When a jack is wound down, its screw must push one elbow outward, and this small part does the pushing. It is fixed on a 12 mm shank with a round groove, 10 mm in diameter at its bottom and cut with a 3 mm radius. The elbow's cross bar has a 12.5 mm hole for the shank and a flat face 20 mm wide and 12.6 mm high; that face lies 5.5 mm from the groove's centre. The part has to arrive over the Tr12 thread at the other end of the screw. Normal closing force is small, but a user who forces the crank at the bottom can make 11 kN. It turns against the bar in light grease. One per jack, 20,000 a year.

Anything that passes the thread is loose on the shank, so the part must be closed down in place. I saw it from 16 mm tube with a 1.5 mm wall: the 13 mm bore slips over the thread. Two half dies then press its waist into the round groove. The steel is S235, which crimps easily, zinc plated beforehand.

Crimped, it is 10 mm long, so its end stands 0.5 mm from the bar and does not drag while the jack is under load. The 16 mm rim overlaps the 12.5 mm hole and bears on the flat at both sides of it.

The groove's step is only 35 mm². The normal closing push is no trouble, but 11 kN would mean over 300 MPa, above yield. Forced hard at the bottom, this collar can give. I accept that because it never holds the load.

The model, in CadQuery:

```python
"""Collar. A thin tube that slides over the screw; its waist is then pressed into the groove."""

import math

import cadquery as cq

SLEEVE_D, SLEEVE_T, SLEEVE_L, SLEEVE_CUT_L = 16, 1.5, 10, 10.5
CRIMP_D, CRIMP_R = 10, 3
crimped = True

outer_r = SLEEVE_D / 2
inner_r = outer_r - SLEEVE_T

if crimped:
    crimp_y = CRIMP_D / 2 + CRIMP_R  # centre of the crimp arcs
    groove_r = CRIMP_R - SLEEVE_T
    groove_x = math.sqrt(groove_r**2 - (crimp_y - outer_r) ** 2)
    waist_x = math.sqrt(CRIMP_R**2 - (crimp_y - inner_r) ** 2)
    profile = (
        cq.Workplane("XY")
        .moveTo(-SLEEVE_L / 2, outer_r)
        .lineTo(-groove_x, outer_r)
        .threePointArc((0, crimp_y - groove_r), (groove_x, outer_r))
        .lineTo(SLEEVE_L / 2, outer_r)
        .lineTo(SLEEVE_L / 2, inner_r)
        .lineTo(waist_x, inner_r)
        .threePointArc((0, CRIMP_D / 2), (-waist_x, inner_r))
        .lineTo(-SLEEVE_L / 2, inner_r)
        .close()
    )
else:
    profile = (
        cq.Workplane("XY")
        .center(0, outer_r - SLEEVE_T / 2)
        .rect(SLEEVE_CUT_L, SLEEVE_T)
        .center(0, -(outer_r - SLEEVE_T / 2))
    )

result = profile.revolve(360, (0, 0, 0), (1, 0, 0))
```
